- Two loops guard the front of a work platform's basket, one at mid height and one at the top, passing round the lift mast. 400 a year.
- Datum: the plane of the loop's two ends, which meet 30 mm square tubes 355 mm either side of the middle.
- The mast's front face lies 325 ahead and is 230 wide. Keep at least 10 mm off it, because the basket is weighed and mustn't lean on the mast.
- The deck's front edge is 375 ahead; stay behind it.
- The top loop also holds a catch plate, 290 wide, under the middle of its front.
- Load: 500 N down or outward at the front.
- Hands slide along it, in all weathers.

Between mast and deck edge there are 40 mm to use, and a 30 mm square tube fits: its front run lies from 337 to 367 mm ahead, 12 mm clear of the mast.

One tube bent to a U has no corner welds and no sharp corners for hands. The bends have a centreline radius of 90 mm, three times the tube's side, and are made over a mandrel so that the 2 mm wall doesn't fold in. That leaves 530 mm of straight front, ample for the 290 mm plate.

With 500 N down near a front corner, one arm carries nearly all of it at 352 mm: 176 N m, or 97 MPa in S355. The ends are cut square and butt on the tubes behind. The same piece serves both heights.

CAD program (build123d, mm):

```python
"""Rail loop."""

from build123d import *

DECK_X = 700
DECK_Y = 370
RAIL, RAIL_WALL, RAIL_R, RAIL_BEND = 30, 2, 4, 90
RAIL_Y, POST_XS, LOOP_X = DECK_Y - RAIL / 2, (-310, DECK_X - RAIL / 2), -677


def tube_section(w, h, wall, r):
    with BuildSketch() as sketch:
        RectangleRounded(w, h, r)
        RectangleRounded(w - 2 * wall, h - 2 * wall, r - wall, mode=Mode.SUBTRACT)
    return sketch.sketch


LOOP_END_X = POST_XS[0] - RAIL / 2


def hoop(depth, width):
    """Square tube bent to a U: its ends lie on x = 0, its back at x = -depth."""
    with BuildPart() as tube:
        with BuildLine() as path:
            FilletPolyline((0, -width / 2), (-depth, -width / 2), (-depth, width / 2), (0, width / 2), radius=RAIL_BEND)
        with BuildSketch(Plane.YZ):
            with Locations((-width / 2, 0)):
                add(tube_section(RAIL, RAIL, RAIL_WALL, RAIL_R))
        sweep(path=path.wire())
    return tube.part


LOOP = (LOOP_END_X - LOOP_X, 2 * RAIL_Y)

result = hoop(*LOOP)
```
